- Job: carries the mixer's control cabinet above a steel shelf, and holds an oil tank behind it.
- Datum: shelf top (height 0), plane of the cabinet's back (depth 0, rearward positive), cabinet's middle (width 0).
- Shelf: steel, flat over 624 mm of width, can be welded to.
- Cabinet: 700 wide, 330 deep, about 100 kg. It stands on a 10 mm deck plate, 630 wide, from depth -307 to 0, with its underside at height 110.
- A heat sink stands out of the cabinet's back to depth 108, between widths -273 and -67. Air must reach it from below and leave above.
- Cables: ten come down from the cabinet through the deck and run out rearward, just above the shelf, between widths -250 and 250.
- Oil tank, under 3 kg: two M8 bolts on the left at width -310, depth 55, heights 270 and 510.
- Blind grommet for a 40 mm hole: right side, width 310, depth 35, height 415.
- Damp, dusty barn with ammonia.
- 150 a year.

The deck needs support on three sides, with the back left open for the cables, and the tank needs an upright face behind the cabinet. One U of 4 mm S235 does both. The front and the forward part of the sides stop at 110 mm, under the deck. Behind the cabinet the sides run on up to 910 mm as two strips, up to 108 mm wide, that carry the tank and flank the heat sink. Nothing joins them at the back, so air rises freely past the fins.

It is laser-cut as one blank, holes included, and folded twice. A frame of tubes would need more joints and still want a plate for the tank. 100 kg spread along some 1.2 m of upright edge is under 1 N/mm, so 4 mm is ample; it also welds to the shelf without much warping. The strips taper toward the top. The stand is painted after welding.

The model, in CadQuery:

```python
"""Cabinet stand. A plinth whose two sides rise behind the cabinet.

x is the width, from the cabinet's middle; y = -1830 is the plane of the cabinet's back, and z = 1110 the top of the shelf."""

import cadquery as cq

BEND_R = {2: 2, 3: 4, 4: 5, 5: 6, 6: 8, 10: 15}  # inside radius by thickness
CLEAR = {3: 3.4, 4: 4.5, 5: 5.5, 6: 6.6, 8: 9, 10: 11, 12: 13.5, 16: 17.5, 20: 22}  # ISO 273 medium
SHELF_Z = 1110
STAND_X, STAND_T, STAND_Y, DECK_T = 310, 4, (-2130, -1720), 10
TANK_BOLTS = [(-1775, z) for z in (1380, 1620)]
STAND_PLUG, STAND_PLUG_AT = 40, (-1795, 1525)
MIXER_CASE, MIXER_CASE_AT = (700, 330, 800), (0, -2160, 1230)


def block(x, front, back, height, r):
    """A block on the shelf, with its two front corners rounded."""
    return (
        cq.Workplane("XY", origin=(0, 0, SHELF_Z))
        .moveTo(-x, front)
        .rect(2 * x, back - front, centered=False)
        .extrude(height)
        .edges("|Z and <Y")
        .fillet(r)
    )


DECK_Z, CASE_BACK = MIXER_CASE_AT[2] - DECK_T, MIXER_CASE_AT[1] + MIXER_CASE[1]

(front, back), top = STAND_Y, MIXER_CASE_AT[2] + MIXER_CASE[2] - 10
height, bend = top - SHELF_Z, BEND_R[STAND_T]

# The folded sheet: front and two sides, open at the back
stand = block(STAND_X, front - STAND_T / 2, back, height, bend + STAND_T).cut(
    block(STAND_X - STAND_T, front + STAND_T / 2, back, height, bend)
)

# Room for the case above the deck
case_room = (
    cq.Workplane("YZ")
    .moveTo(front - 10, DECK_Z)
    .rect(CASE_BACK + 2 - (front - 10), top - DECK_Z, centered=False)
    .extrude(2 * STAND_X, both=True)
)

# Sloping upper back corners of the sides
slope = (
    cq.Workplane("YZ")
    .polyline([(back, 1660), (back, top), (CASE_BACK + 25, top)])
    .close()
    .extrude(2 * STAND_X, both=True)
)

# Tank bolts in the left side, plug in the right
tank_holes = (
    cq.Workplane("YZ", origin=(-STAND_X, 0, 0))
    .pushPoints(TANK_BOLTS)
    .circle(CLEAR[8] / 2)
    .extrude(10)
)
plug_hole = (
    cq.Workplane("YZ", origin=(STAND_X, 0, 0))
    .pushPoints([STAND_PLUG_AT])
    .circle(STAND_PLUG / 2)
    .extrude(-10)
)

result = stand.cut(case_room).cut(slope).cut(tank_holes).cut(plug_hole)
```
